In a prosthetic finger, a sliding nut pulls the finger's crank through this part, over a 13 mm stroke. The two pins are 13 mm apart: a 2.5 mm brass shear pin fixed in the nut, in a slot 2.7 mm wide, on which the part turns, and a 2 mm steel crank pin, which must stay with the part while it moves in a curved slot of the finger, in a gap of 3.4 mm. A spring seat bears on the crank end 2.2 mm from the pin's centre; the pull is 230 N from the motor, 900 N when two closed fingers carry the whole hook load of 45 kg, and up to 1,450 N when the shear pin breaks, grease is renewed rarely, and 800 are made a year.

A flat link does this, so it is laser-cut from 2.5 mm phosphor bronze and its two holes are reamed. Bronze runs on the pin without a bush, for which there is no room. The brass pin is softer than hard-rolled bronze, so most of the wear falls on the pin, which can be replaced. The thickness leaves 0.2 mm in the nut's slot.

The holes differ on purpose. The nut's end is 0.03 mm over its 2.5 mm pin and turns; the crank's end is 0.01 mm under 2 mm and holds its pin by a press fit. Both eyes have a 2.2 mm radius, which meets the spring seat, and the waist narrows to 2.8 mm.

The weakest section is beside the larger hole, with 0.93 mm on each side: 1,450 / (2 x 0.93 x 2.5) = 310 MPa at the moment that the shear pin breaks. That calls for hard-rolled sheet.

CAD program (CadQuery, mm):

```python
"""Drive link."""

import math
import cadquery as cq

LINK_PIN_D = 2
TIGHT, FREE = -0.01, 0.03  # stock reamers: under the crank pin, a bought m6 dowel pressed in with retaining compound, and over the shear pin, which runs greased
LINK_T = 2.5
LINK_EYE = 2.2
LINK_WAIST = 2.8
DRIVE_LINK_LENGTH = 13
SHEAR_PIN_D = 2.5


def polar(r, angle, about=(0, 0)):
    return about[0] + r * math.cos(math.radians(angle)), about[1] + r * math.sin(math.radians(angle))


def heading(a, b):
    return math.degrees(math.atan2(b[1] - a[1], b[0] - a[0]))


def contour(plane, *circles):
    """The outline that a belt takes anticlockwise round circles (u, v, radius): 0 is a corner, a negative radius a hollow."""
    ways = [heading(a, b) - math.degrees(math.asin(max(-1, min(1, (b[2] - a[2]) / math.dist(a[:2], b[:2]))))) - 90
            for a, b in zip(circles, circles[1:] + circles[:1])]
    sketch = cq.Workplane(plane).moveTo(*polar(circles[0][2], ways[-1], circles[0]))
    for circle, following, come, go in zip(circles, circles[1:] + circles[:1], ways[-1:] + ways, ways):
        r = circle[2]
        sweep_angle = (go - come) % 360 if r > 0 else -((come - go) % 360)
        if r:
            sketch = sketch.threePointArc(polar(r, come + sweep_angle / 2, circle), polar(r, go, circle))
        start, end = polar(r, go, circle), polar(following[2], go, following)
        if math.dist(start, end) > 1e-4:
            sketch = sketch.lineTo(*end)
    return sketch.close()


def link_outline(length, aside=0):
    """A flat link: two eyes and a waist that may be set aside, its first pin on the origin and the second up the sketch."""
    right, left, neck = aside + LINK_WAIST / 2 + 3, aside - LINK_WAIST / 2 - 3, 3.2 + aside
    return [(0, 0, LINK_EYE), (right, neck, -3), (right, length - neck, -3), (0, length, LINK_EYE), (left, length - neck, -3), (left, neck, -3)]


DRIVE_LINK_HOLES = [((0, 0), SHEAR_PIN_D + FREE), ((0, DRIVE_LINK_LENGTH), LINK_PIN_D + TIGHT)]

link = contour("YZ", *link_outline(DRIVE_LINK_LENGTH)).extrude(LINK_T / 2, both=True)
for at, d in DRIVE_LINK_HOLES:
    link = link.cut(cq.Workplane("YZ").moveTo(*at).circle(d / 2).extrude(LINK_T, both=True))

result = link
```
